Design the upper half of a split clamp that links a drone's 30 mm carbon arm tube to the upper deck, whose underside is 92.5 mm above the tube's axis. M4 screws enter from above and from below, all 19 mm either side of the axis; the lower clamp half ends 0.5 mm below the axis and must not be touched when tight. Sheet ties lie against both flanks, 23 mm from the axis, with M3 screws 25 and 70 mm above it. The tube pushes up with as much as 700 N; mass counts in flight, and 240 are made each year.

The cap is a tall link with a half bore at its foot, and most of its height needs little metal. I mill it from 8 mm thick 6061-T6, 46 mm wide.

A window from 19 to 76 mm above the axis leaves two side bars 5 mm wide. Where an M3 thread crosses them, 25 mm² remains in each, so 700 N gives 14 MPa. A narrower notch carries the window up to 88 mm between the top screws, leaving a 4.5 mm bridge.

The metal under the top screws stays 16.5 mm deep, for 12 mm of M4 thread and its drill point. The lower threads are also 12 mm and end below the window. The foot stops 0.5 mm above the axis, which leaves a 1 mm split. The window's 3.2 mm corner radii suit a small end mill.

The model, in OpenSCAD:

```openscad
// Clamp cap. It lies in XY: the tube's axis is z, and +y points up to the deck.

$fn = 96;
eps = 0.01;

ARM_Z = 306;                        // axis of the arm tubes
SHEET = 1.5;
DECK_Z = 400;                       // top of the upper plate
ROOF_Z = DECK_Z - SHEET;            // underside of the upper plate
PITCH = 0.7;                        // M4
TUBE_D = 30;
CLAMP_W = 46;
CLAMP_T = 8;
CLAMP_SPLIT = 1;
CLAMP_SCREW = 19;
CLAMP_TAP = 12;
CAP_BAR = 5;                        // side bars
CAP_WINDOW = [19, 76];              // from and to above the tube's axis
CAP_NOTCH = [26, 88];               // width and top between the screws
CAP_R = 3.2;                        // corners of the window and the notch
LIP = 0.5;                          // chamfer of the saddle's lips
CHEEK_ROWS = [25, 70];
CAP_H = ROOF_Z - ARM_Z;

// A blind hole down from the origin, with the drill's point.
module drilled(d, depth) {
    rotate_extrude()
        polygon([[0, eps], [d / 2, eps], [d / 2, -depth], [0, -depth - 0.3 * d]]);
}

function tap_drill_depth(pitch, depth) = round(depth + 3 * pitch);

module tapped(m, pitch, depth) {
    translate([0, 0, -depth])
        cylinder(d = m, h = depth + eps);
    drilled(m - pitch, tap_drill_depth(pitch, depth));
}

module saddle_lips() {
    r = TUBE_D / 2;
    y = CLAMP_SPLIT / 2;
    x = sqrt(r * r - y * y) + LIP;
    a = asin(y / r) + LIP / r * 180 / PI;
    polygon([
        [-x, 0], [x, 0], [x, y],
        [r * cos(a), r * sin(a)], [-r * cos(a), r * sin(a)],
        [-x, y]
    ]);
}

module window(width, top) {
    translate([-width / 2, CAP_WINDOW[0]])
        offset(r = CAP_R)
            translate([CAP_R, CAP_R])
                square([width - 2 * CAP_R, top - CAP_WINDOW[0] - 2 * CAP_R]);
}

module profile() {
    difference() {
        translate([-CLAMP_W / 2, CLAMP_SPLIT / 2])
            square([CLAMP_W, CAP_H - CLAMP_SPLIT / 2]);
        circle(d = TUBE_D);
        saddle_lips();
        window(CLAMP_W - 2 * CAP_BAR, CAP_WINDOW[1]);
        window(CAP_NOTCH[0], CAP_NOTCH[1]);
    }
}

difference() {
    linear_extrude(height = CLAMP_T, center = true)
        profile();

    for (x = [CLAMP_SCREW, -CLAMP_SCREW]) {
        translate([x, CAP_H, 0])
            rotate([-90, 0, 0])
                tapped(4, PITCH, CLAMP_TAP);
        translate([x, CLAMP_SPLIT / 2, 0])
            rotate([90, 0, 0])
                tapped(4, PITCH, CLAMP_TAP);
    }

    for (y = CHEEK_ROWS)
        translate([0, y, 0])
            rotate([0, 90, 0])
                cylinder(r = 1.5, h = CLAMP_W + 2, center = true);
}
```
